The last piece of a robot's wrist joins the gear's output to the tool. Datum: the output's front face and axis.

- **Gear:** output 94 mm across, free for 7 mm behind its face, where the fixed case begins. Six M8 × 30 screws on an 80 mm circle, at 47°, 73°, 167°, 193°, 287° and 313°.
- **Tool:** ISO 9409-1-100-6-M8: 125 mm outside, six M8 on a 100 mm circle from 30° on, a 63 mm recess, an 8 mm dowel hole at 0° on the same circle. The tools' screws reach 12 mm in.
- **Housing:** its face lies at 13 mm. A lip seal for a 110 mm shaft sits in it, from 1 to 13 mm, and keeps grease in and mill scale out.
- **Load:** 580 N m of twist at peak, 240 N m of tilt.

300 a year. Keep the tool close to the gear.

A seal lip with scale about it would soon wear a groove in aluminium, so the flange is C45 steel, turned from bar. Soft from the bar it would groove too, only later: it has about 200 HB, which is under 20 HRC, and where dirt reaches a lip, its track should have at least 55 HRC. So the land is induction-hardened to at least 55 HRC and plunge-ground from 2 to 8 mm, where the lip runs. The tool's tapped holes end just short of that, at 8.5 mm. They are drilled after the hardening, as they leave only 1.6 mm of metal under the land, which the heat would warp; the recess is turned to size after it too.

Its rear is a 110 mm land that runs under the seal, with a recess 5 mm deep that centres on the 94 mm output. At 15 mm it widens to the standard's 125 mm, 2 mm in front of the housing.

The gear's screws set the length. Their heads are sunk in 14 mm pockets whose seats lie at 17 mm; 8 mm heads end at 25, and the tool's face follows at 28 mm. Each pair of pockets lies between two of the tool's threads, with 5.6 mm of metal to the nearest. To hold 580 N m by friction at 0.15, each screw needs 16 kN, which a high-strength M8 gives.

The middle stays solid behind the 63 mm recess, so the flange also closes the grease room. Only the gear's six screw holes run right through, so flange sealant goes on the gear's face outside them. The tool's threads are blind and 15 mm deep.

The model, in CadQuery:

```python
"""Tool flange."""

import math
import cadquery as cq


def polar(radius, degrees):
    return radius * math.cos(math.radians(degrees)), radius * math.sin(math.radians(degrees))


def circle_of(count, d, start=0):
    return [polar(d / 2, start + k * 360 / count) for k in range(count)]


WRIST_LENGTH = 220
J6_OUTPUT_X = 192
OUTPUT_D = 94
OUTPUT_BOLTS = circle_of(3, 80, 47) + circle_of(3, 80, 73)
TOOL_BOLTS = circle_of(6, 100, 30)  # ISO 9409-1-100-6-M8
TOOL_DOWEL = [(50, 0)]


def drill_point(d):
    return d / 2 / math.tan(math.radians(59))


def cutter(d, depth, pilot_d, pilot_depth):
    """The room that a tapped or reamed hole takes, about its own place."""
    return (
        cq.Workplane("XZ")
        .polyline([
            (0, 0),
            (d / 2, 0),
            (d / 2, -depth),
            (pilot_d / 2, -depth),
            (pilot_d / 2, -pilot_depth),
            (0, -pilot_depth - drill_point(pilot_d)),
        ])
        .close()
        .revolve(360, (0, 0, 0), (0, 1, 0))
        .val()
    )


FLANGE_T = WRIST_LENGTH - J6_OUTPUT_X
EDGE = 1

# The 110 land is induction-hardened to at least 55 HRC and plunge-ground from z = 2 to 8, where the seal's lip runs; the holes come after
flange = (
    cq.Workplane("XZ")
    .polyline([
        (0, 0),
        (OUTPUT_D / 2, 0),
        (OUTPUT_D / 2, -5 + EDGE),
        (OUTPUT_D / 2 + EDGE, -5),
        (110 / 2 - EDGE, -5),
        (110 / 2, -5 + EDGE),
        (110 / 2, 15),
        (125 / 2 - EDGE, 15),
        (125 / 2, 15 + EDGE),
        (125 / 2, FLANGE_T - EDGE),
        (125 / 2 - EDGE, FLANGE_T),
        (63 / 2 + EDGE, FLANGE_T),
        (63 / 2, FLANGE_T - EDGE),
        (63 / 2, FLANGE_T - 6),
        (0, FLANGE_T - 6),
    ])
    .close()
    .revolve(360, (0, 0, 0), (0, 1, 0))
)

face = cq.Workplane("XY", origin=(0, 0, FLANGE_T))

# Clearance holes, spot-faced at z = 17 for the heads
flange = flange.copyWorkplane(face).pushPoints(OUTPUT_BOLTS).cboreHole(9, 14, FLANGE_T - 17)

tapped = cutter(8, 15, 6.8, 17.5)
reamed = cutter(8, 12, 7.8, 13)
flange = flange.cut(face.pushPoints(TOOL_BOLTS).eachpoint(lambda loc: tapped.moved(loc), True))
flange = flange.cut(face.pushPoints(TOOL_DOWEL).eachpoint(lambda loc: reamed.moved(loc), True))

result = flange
```
